3,000 boxes a year, to house the power and signal connections on top of a spindle motor.

Datum: x forward, y from the motor's centre line, z = 0 is 1.3 above the motor's seat.

- Seat: x 8 to 72, 122 wide, under a foam gasket to be squeezed to 1.3. M5 threads at x 15 and 62, y ±30.
- Leads: a grommet for a 20 hole in a 3 mm wall at (54, 0).
- Earth post: 11.5 over corners at (40, 27).
- Signal socket: two 2.9 tapping screws at x 38, y -45 and -55, seated at z = 11; its mouth reaches x 14.
- Lid: rim at z = 42, four M4 screws at x ±71, y ±61, opened repeatedly.
- Conduit: either side, through a 23 or 45 hole, with a flat seat 57 across.
- Room: ahead of x = -2 nothing below z = 0 except on the seat; behind x = -23 down to z = -22.
- Coolant splash; must not feed a fire.

The box must insulate, resist coolant and carry many details, so it is moulded in flame-retardant PBT with 30 % glass, with 3 mm walls.

The conduit's seat decides the shape. A 57 seat does not fit a 42 high wall, so behind the motor the floor drops 20 down a 45° slope. The knockouts lie there, at x = -35.

Each knockout has rings of 45, 23 and 6 and eight rays. All are grooved to an even 0.5 web, so the installer can break out either hole. The pad round it is flat and parallel inside and out for the fitting and its nut. A slide on each side of the mould forms it.

The 45 hole's nut sets their exact place. A hexagon nut that laps the hole by 2 all round is 49 across flats and 56.6 over corners, so it needs 28.3 to turn. At x = -37, z = 11.5 the rear wall would stand only 26.7 behind the hole's centre, 1.6 too near. At x = -35, z = 12.5 there is 28.7 all round. The upright inside corner behind each knockout has a radius of only 0.5, so that the nut lies flat. The lid's designer is asked to centre the cut-outs over the knockouts on the same point, 2 further forward and 1 higher.

The 23 hole has a weak seat. Alone, its fitting would clamp only the grooved ring round it, which hangs on the 0.5 web with about 2 % of the 3.3 wall's bending strength. So a set with 23 holes is packed loose with each box. Two zinc-plated steel washers, 55 across and 1.5 thick, go one on each face, to reach the sound wall beyond the 45 groove. Under the outer washer lies a nitrile rubber gasket, also 55 across and 1 thick, because steel on plastic does not keep coolant out and the rays would lead it into the hole. The fitting's own seal then closes on the washer. Its thread must reach through 7.3 of wall, washers and gasket, and through its nut.

Under the floor, four feet and two rails, 1.3 high, stop the gasket's squeeze and take the screws' load. The earth post passes a 14 window and stands on metal.

Corner ears hold the lid's screws outside the seal, in 5.6 holes for heat-set brass inserts, because threads in plastic wear with repeated opening.

The model, in CadQuery:

```python
"""Terminal box."""

import math
import cadquery as cq

SHEET_T, SHEETS, END_PLATE_T = 0.5, 216, 3
STACK_L = SHEETS * SHEET_T
HOUSING_L = 79
X_CORE_FRONT = -56
X_STACK_FRONT = X_CORE_FRONT - END_PLATE_T
X_STACK_REAR = X_STACK_FRONT - STACK_L
X_SEAM = X_STACK_REAR - END_PLATE_T
X_REAR = X_SEAM - HOUSING_L
PAD_L = 64
X_LEADS = -203
BASE_GASKET_SET = 1.3
X_BOX = -257
FOOT_D = 8.5
RAIL_Y = 51
RAIL_W = 2.5
BOX_L, BOX_W, BOX_H, BOX_WALL, BOX_DRAFT, BOX_R, BOX_EDGE_R = 145, 133, 42, 3, 1.5, 3, 1  # sizes at the rim
BOX_DROP, BOX_STEP = 20, -2.5  # the rear part lies deeper, behind a slope of 45 degrees
NOTCH_FRONT, NOTCH_REAR, NOTCH_W = 64.5, -67.5, 109  # the corners are drawn in under the ears
EAR_SPAN, EAR_W, EAR_R, EAR_FOOT = 153, 11, 4, 25
KNOCKOUT_X, KNOCKOUT_Z, KNOCKOUT_RINGS, KNOCKOUT_RAYS = -35, 12.5, (45, 23, 6), 8  # the 45 hole's nut has room to turn; a fitting in the 23 hole takes the loose washers and gasket, 55 across
KNOCKOUT_CORNER_R = 0.5  # upright inside corner behind each knockout, small so that the nut lies flat
GLAND_PAD, GLAND_FACE_R, GROOVE_W = 0.3, 28.5, 1  # the pad leans with the wall, so that a gland and its nut seat on parallel faces
KNOCKOUT_WEB = 0.5  # even, under all grooves
GROOVE_DEPTH = BOX_WALL + GLAND_PAD - KNOCKOUT_WEB
INSERT_D = 5.6
INSERT_HOLE_L = 9
INSERT_CORE_D = 4.3
BOX_SCREW_X = (62, 15)
BOX_SCREW_Y = 30
BOX_HOLE = 5.5
GROMMET_HOLE = 20
EARTH_AT, EARTH_WINDOW = (40, 27), 14
SOCKET_AT = (38, -50)
SOCKET_PITCH = 10
SOCKET_BOSS_D = 6.5
SOCKET_PILOT = 2.3
SOCKET_SEAT = 11
SOCKET_L = 20
SOCKET_POST_D = 4
GROMMET_AT = (X_LEADS - X_BOX, 0)
BOX_SCREWS = [(x, s * BOX_SCREW_Y) for x in BOX_SCREW_X for s in (-1, 1)]
LID_SCREWS = [(sx * (EAR_SPAN - EAR_W) / 2, sy * (BOX_W - EAR_W) / 2) for sx in (-1, 1) for sy in (-1, 1)]
SOCKET_SCREWS = [(SOCKET_AT[0], SOCKET_AT[1] + s * SOCKET_PITCH / 2) for s in (-1, 1)]


def tan(degrees):
    return math.tan(math.radians(degrees))


def polar(r, degrees):
    return (r * math.cos(math.radians(degrees)), r * math.sin(math.radians(degrees)))


def looking_down(z):
    return cq.Plane(origin=(0, 0, z), xDir=(1, 0, 0), normal=(0, 0, -1))


def drafted(sketch, amount, angle=BOX_DRAFT):
    """A sketch extruded down from the rim, its sides leaning in by angle (out, if that is negative)."""
    return cq.Workplane(looking_down(BOX_H)).placeSketch(sketch).extrude(amount, taper=angle)


def cones(places, z, r_low, r_high, height):
    """Upright cones that reach down from z."""
    return cq.Workplane(obj=cq.Compound.makeCompound(
        [cq.Solid.makeCone(r_low, r_high, height, cq.Vector(x, y, z - height)) for x, y in places]))


def box_body(amount, inset=0):
    """The box's drafted walls, without the ears, as a full body."""
    r = BOX_R - inset / 4
    long = cq.Sketch().rect(BOX_L - 2 * inset, NOTCH_W - 2 * inset).vertices().fillet(r)
    wide = (
        cq.Sketch()
        .push([((NOTCH_FRONT + NOTCH_REAR) / 2, 0)])
        .rect(NOTCH_FRONT - NOTCH_REAR - 2 * inset, BOX_W - 2 * inset)
        .reset()
    )
    if inset:
        # Inside, the two corners behind the knockouts get their small radius after the draft
        middle = drafted(wide.vertices(">X").fillet(r), amount)
        middle = middle.edges().filter(
            lambda e: e.Center().x < NOTCH_REAR / 2 and abs(e.Center().y) > BOX_W / 4
        ).fillet(KNOCKOUT_CORNER_R)
    else:
        middle = drafted(wide.vertices().fillet(r), amount)
    return drafted(long, amount).union(middle)


def under_box(inset=0):
    """All that lies under the stepped floor."""
    shift = inset * tan(22.5)
    return (
        cq.Workplane("XZ")
        .polyline([(-BOX_L, -3 * BOX_DROP), (BOX_L, -3 * BOX_DROP), (BOX_L, inset), (BOX_STEP - shift, inset),
                   (BOX_STEP - shift - BOX_DROP, inset - BOX_DROP), (-BOX_L, inset - BOX_DROP)])
        .close()
        .extrude(BOX_W, both=True)
        .edges("|Y")
        .filter(lambda e: abs(e.Center().x) < BOX_L / 2)
        .fillet(2)
    )


def gland_face(side, depth=0):
    """The plane of the flat pad round a knockout, looking outward, or one at a depth under it."""
    y = BOX_W / 2 - (BOX_H - KNOCKOUT_Z) * tan(BOX_DRAFT) + GLAND_PAD - depth
    return cq.Plane(origin=(KNOCKOUT_X, side * y, KNOCKOUT_Z), xDir=(-side, 0, 0), normal=(0, side, -tan(BOX_DRAFT)))


def gland_pad(side):
    top = (BOX_H - KNOCKOUT_Z) * math.hypot(1, tan(BOX_DRAFT))
    x, y = polar(GLAND_FACE_R, -BOX_DRAFT)
    outline = (
        cq.Workplane(gland_face(side))
        .moveTo(-x, y)
        .threePointArc((0, -GLAND_FACE_R), (x, y))
        .lineTo(x + (top - y) * tan(BOX_DRAFT), top)
        .lineTo(-x - (top - y) * tan(BOX_DRAFT), top)
        .close()
        .val()
    )
    return cq.Solid.extrudeLinear(cq.Face.makeFromWires(outline), cq.Vector(0, -side * BOX_WALL / 2, 0))


def knockout_grooves(side):
    """Break grooves: three rings and the rays between them."""
    sketch = cq.Sketch()
    for d in KNOCKOUT_RINGS:
        sketch = sketch.circle((d + GROOVE_W) / 2).circle((d - GROOVE_W) / 2, mode="s")
    sketch = (
        sketch.parray((KNOCKOUT_RINGS[0] + KNOCKOUT_RINGS[-1]) / 4, 0, 360, KNOCKOUT_RAYS)
        .rect((KNOCKOUT_RINGS[0] - KNOCKOUT_RINGS[-1]) / 2, GROOVE_W)
        .reset()
        .clean()
    )
    place = cq.Location(gland_face(side, GROOVE_DEPTH))
    outward = cq.Vector(0, side * (GROOVE_DEPTH + 1), 0)
    return cq.Workplane(obj=cq.Compound.makeCompound(
        [cq.Solid.extrudeLinear(face.moved(place), outward) for face in sketch.faces().vals()]))


def box_ears():
    """Ears for the lid's screws, joined across the box."""
    strip_w = (BOX_W - NOTCH_W + 1) / 2
    strip = (
        cq.Sketch()
        .push([(0, (BOX_W - strip_w) / 2)])
        .rect(EAR_SPAN, strip_w)
        .reset()
        .vertices(">Y")
        .fillet(EAR_R)
    )
    middle = cq.Sketch().rect(BOX_L - 2 * BOX_WALL - 2, BOX_W - EAR_W)
    return (
        drafted(strip, BOX_H - EAR_FOOT)
        .mirror("XZ", union=True)
        .union(drafted(middle, BOX_H - EAR_FOOT))
    )


def box_outside():
    outside = box_body(BOX_H + BOX_DROP + 1).cut(under_box())
    # The rim of the floor, without the folds that run across it
    outside = outside.edges().filter(
        lambda e: e.BoundingBox().zmax < BOX_H / 2
        and (abs(e.Center().x) > BOX_L / 4 or abs(e.Center().y) > BOX_W / 4)
    ).fillet(BOX_EDGE_R)
    outside = outside.union(box_ears())
    for side in (-1, 1):
        outside = outside.union(gland_pad(side))
    # feet and rails, which stand on the housing
    feet = cq.Workplane("XY").pushPoints(BOX_SCREWS).circle(FOOT_D / 2).extrude(-BASE_GASKET_SET)
    rails = (
        cq.Workplane("XY")
        .pushPoints([(X_REAR + PAD_L / 2 - X_BOX, s * RAIL_Y) for s in (-1, 1)])
        .slot2D(PAD_L - 4, RAIL_W)
        .extrude(-BASE_GASKET_SET)
    )
    return outside.union(feet).union(rails)


def box_room():
    """What the box encloses, with the holes in its floor and ears."""
    grow = 2 * tan(BOX_DRAFT)
    room = box_body(BOX_H + BOX_DROP, BOX_WALL).cut(under_box(BOX_WALL))

    mouth_h = BOX_H - EAR_FOOT - BOX_WALL
    mouth = drafted(cq.Sketch().rect(BOX_L - 2 * BOX_WALL, BOX_W - 2 * BOX_WALL), mouth_h)
    corners = cq.Sketch().push(LID_SCREWS).rect(EAR_W + 2, EAR_W + 2).reset().vertices().fillet(3)
    room = room.union(mouth.cut(drafted(corners, mouth_h, -BOX_DRAFT)))

    boss_h = SOCKET_SEAT - BOX_WALL
    room = room.cut(cones(SOCKET_SCREWS, SOCKET_SEAT, (SOCKET_BOSS_D + grow * boss_h) / 2, SOCKET_BOSS_D / 2, boss_h))
    room = room.union(cones(SOCKET_SCREWS, SOCKET_SEAT, SOCKET_PILOT / 2 - 0.08, SOCKET_PILOT / 2, boss_h + 0.5))
    room = room.cut(cones([(SOCKET_AT[0] - SOCKET_L, SOCKET_AT[1])], SOCKET_SEAT,
                          (SOCKET_POST_D + grow * boss_h) / 2, SOCKET_POST_D / 2, boss_h))  # under the socket's mouth

    inserts = (
        cq.Workplane("XY", origin=(0, 0, BOX_H))
        .pushPoints(LID_SCREWS)
        .circle(INSERT_D / 2)
        .extrude(-INSERT_HOLE_L)
    )
    room = room.union(inserts)
    room = room.union(cones(LID_SCREWS, BOX_H, INSERT_CORE_D / 2 - 0.15, INSERT_CORE_D / 2, mouth_h))

    for d, places, under in ((BOX_HOLE, BOX_SCREWS, BASE_GASKET_SET), (GROMMET_HOLE, [GROMMET_AT], 0), (EARTH_WINDOW, [EARTH_AT], 0)):
        holes = (
            cq.Workplane("XY", origin=(0, 0, BOX_WALL))
            .pushPoints(places)
            .circle(d / 2)
            .extrude(-(BOX_WALL + under))
        )
        room = room.union(holes)
    return room


box = box_outside().cut(box_room())
for side in (-1, 1):
    box = box.cut(knockout_grooves(side))

result = box
```
